Housing of a two-stage air actuator. Heights are from its underside, which sits on a nut, in mm.
- Nut: M16 x 1 hole, 7.4 deep; do not reach through it.
- Stem: 7.9, passing down the middle, its O-ring centred at -1.5, rising 1.0.
- Lower piston: 29.9 across, underside at 4.0 when shut, rising 1.0. Off the valve it must be caught after dropping 0.7.
- Fixed divider: 31.9 across, from 11.0 to 15.4, pressed down with 620 N; the pistons' common rod runs through it.
- Upper piston: 31.9 across, from 16.9 to 21.3, rising 1.0.
- Cap: M34 x 1 skirt 11 long, with a 34.36 register 1.5 long, seated at 39.5.
- Air up to 8.2 bar acts under each piston; the room above each must breathe. O-rings, 1.8 cord, must go in uncut.
- At most 42 across and light. 8,000 a year.

The pistons share one rod, so their bores must line up. Turned from 6061-T6 bar, the bores widen from 8 through 30 to 32 towards the mouth, and one chucking cuts them all. The step below the 32 bore is the divider's shoulder. A smaller step, 27.5 across and ending at 3.3, catches the lower piston 0.7 below its shut place.

The outside is 37.3. At the upper bore that leaves a 2.65 wall and only 0.82 × 16 / 2.65 = 5 MPa; at the cap's register the wall is 1.45.

Two 1 mm vents let the rooms above the pistons breathe. The lower one opens where the bore is relieved to 30.8, so the lower piston's ring passes it untouched; tapered lead-ins then close the rings gently. The M16 spigot is 7.2 long and stays inside the nut. Anodising hardens the bores but is masked off threads and register.

The model, in build123d:

```python
"""Cylinder."""

from math import radians, tan
from build123d import *

LEAD_L, LEAD_ANGLE = 0.8, 30  # lead-in for an O-ring
UNION_Z = 23.6
UNION_H = 17.8
CYL_D, CYL_H, CYL_ROUND = 37.3, 39.5, 2
SEAM = 0.2
FINE_PITCH, FINE_DEPTH, FINE_RELIEF = 1, 0.7, 2  # both actuator threads and their reliefs
SPIGOT_THREAD, SPIGOT_L = 16, 7.2  # M16 x 1
CAP_THREAD = 34
CYL_THREAD_L = 12
REGISTER_D = 34.4
REGISTER_L = 1.5
FLOOR, LOWER_BORE, UPPER_BORE, ROD_BORE = 2.5, 30, 32, 8  # together the pistons lift 570 N at 4.2 bar
BORE_LEAD_L, VENT_BORE = 1.1, 30.8  # the lower ring passes its vent untouched, before the lead-in
PISTON_T, AIR_GAP, VENT_GAP = 4.4, 1.5, 2.6
TRAVEL = 1  # of the pistons, up from their shut place
REST_D, OVERTRAVEL = 27.5, 0.7  # off the valve, the lower piston lands on a step, with all seals still at work
VENT_D = 1
LEAD = LEAD_L * tan(radians(LEAD_ANGLE))
CYL_Z = UNION_Z + UNION_H
LOWER_Z = CYL_Z + FLOOR + AIR_GAP
DIVIDER_Z = LOWER_Z + PISTON_T + VENT_GAP
UPPER_Z = DIVIDER_Z + PISTON_T + AIR_GAP
SPRING_Z = UPPER_Z + PISTON_T


def section(corners):
    """Half the section of a round piece, from corners (r, z) or (r, z, radius)."""
    with BuildSketch(Plane.XZ) as half:
        with BuildLine():
            Polyline(*[corner[:2] for corner in corners], close=True)
        make_face()
        for r, z, radius in (corner for corner in corners if len(corner) == 3):
            fillet(half.vertices().sort_by_distance((r, z, 0))[0], radius)
    return half.sketch


def band(inner_d, outer_d, z0, z1):
    """Half the section of a plain ring."""
    return section([(inner_d / 2, z0), (outer_d / 2, z0), (outer_d / 2, z1), (inner_d / 2, z1)])


REST = FLOOR + AIR_GAP - OVERTRAVEL
SHOULDER = DIVIDER_Z - CYL_Z
BORE_TOP = SPRING_Z + TRAVEL - CYL_Z
LEAD_TOP = SHOULDER - VENT_GAP + BORE_LEAD_L
REGISTER_Z = CYL_H - REGISTER_L - SEAM
CAP_CORE = CAP_THREAD - FINE_PITCH
VENTS = (SHOULDER - VENT_D, BORE_TOP + BORE_LEAD_L + VENT_D)  # over the lower piston, and over the upper one
CYL_OUTSIDE = [(SPIGOT_THREAD / 2 - FINE_DEPTH, -SPIGOT_L), (SPIGOT_THREAD / 2, FINE_DEPTH - SPIGOT_L), (SPIGOT_THREAD / 2, 0),
               (CYL_D / 2, 0, CYL_ROUND), (CYL_D / 2, CYL_H - SEAM), (CYL_D / 2 - SEAM, CYL_H)]
CYL_INSIDE = [(ROD_BORE / 2, -SPIGOT_L), (ROD_BORE / 2, FLOOR - LEAD_L), (ROD_BORE / 2 + LEAD, FLOOR),
              (REST_D / 2, FLOOR), (REST_D / 2, REST), (LOWER_BORE / 2, REST),
              (LOWER_BORE / 2, SHOULDER - VENT_GAP), (VENT_BORE / 2, LEAD_TOP), (VENT_BORE / 2, SHOULDER),
              (UPPER_BORE / 2, SHOULDER), (UPPER_BORE / 2, BORE_TOP), (CAP_CORE / 2, BORE_TOP + BORE_LEAD_L),
              (CAP_CORE / 2, REGISTER_Z - FINE_DEPTH), (REGISTER_D / 2, REGISTER_Z),
              (REGISTER_D / 2, CYL_H - SEAM), (REGISTER_D / 2 + SEAM, CYL_H)]

with BuildPart() as cylinder:
    revolve(section(CYL_OUTSIDE + CYL_INSIDE[::-1]), Axis.Z)
    revolve(band(SPIGOT_THREAD - 2 * FINE_DEPTH, SPIGOT_THREAD, -FINE_RELIEF, 0), Axis.Z, mode=Mode.SUBTRACT)
    with Locations((0, 0, CYL_H)):
        Hole(CAP_THREAD / 2, CYL_THREAD_L)
    with Locations(*[Plane((0, CYL_D / 2, z), z_dir=(0, 1, 0)) for z in VENTS]):
        Hole(VENT_D / 2, CYL_D / 4)

result = cylinder.part
```
